A 37 kg battery slides into its tray from the rear of a vehicle. Once it is in, something must keep it from sliding back out.

- Datum: the tray's floor and the battery's rear face, which is flat and 520 mm wide, with its edges rounded to 5 mm.
- The tray's floor runs on 28.5 mm behind the battery, 240 mm wide. It has four M4 threads, 18.5 mm behind the face, at 55 and 100 mm each side of the middle.
- The battery's plugs begin 54 mm above the floor and must stay free.
- Load: the battery pushing back at 1 g, 363 N.
- It comes off with one hand tool, from behind, at each battery change.
- Dry indoor use; 100 a year.

The load is a push on a low upright, and the threads are in a flat floor, so an angle does it: 3 mm S235, laser cut, bent once and zinc plated.

The upright is 28 mm high. That is well above the battery's rounded edge and 26 mm below the plugs. It stands 0.5 mm behind the battery, so the stop drops into place without force.

The foot points away from the battery, where a key can reach the screws. If all 363 N pushed at the top edge, the bend would see about 363 x 26.5 / (240 x 3² / 6) = 27 MPa. The foot would tip about its rear edge, 10 mm behind the screws, and pull each of the four with some 250 N, which M4 holds easily. The 240 mm width is that of the floor behind the battery.

CAD program (CadQuery, mm):

```python
"""Battery stop. z = 0 is the top of the tray's floor; y runs to the rear from the battery's middle, so that its rear face lies at y = 92."""

import cadquery as cq

BATTERY = (520, 184, 200)
BATTERY_TRAY_T = 3
BATTERY_LIP = 28
BATTERY_PLAY = 0.5
BACKSTOP, BACKSTOP_Y = (240, 28), BATTERY[1] / 2 + BATTERY_PLAY
BACKSTOP_SCREWS = [(x, BACKSTOP_Y + 18) for x in (-100, -55, 55, 100)]
CLEAR = {3: 3.4, 4: 4.5, 5: 5.5, 6: 6.6, 8: 9}

t = BATTERY_TRAY_T
y = BACKSTOP_Y

# A bent sheet; the inside radius is one thickness.
stop = (
    cq.Workplane("YZ")
    .polyline([
        (y, 0),
        (y + BACKSTOP[1], 0),
        (y + BACKSTOP[1], t),
        (y + t, t),
        (y + t, BATTERY_LIP),
        (y, BATTERY_LIP),
    ])
    .close()
    .extrude(BACKSTOP[0] / 2, both=True)
    .edges("|X and <Y and <Z")
    .fillet(2 * t)
    .edges(cq.selectors.NearestToPointSelector((0, y + t, t)))
    .fillet(t)
)

# Holes down from the top of the foot.
stop = (
    stop.copyWorkplane(cq.Workplane("XY", origin=(0, 0, t)))
    .pushPoints(BACKSTOP_SCREWS)
    .hole(CLEAR[4], t)
)

result = stop
```
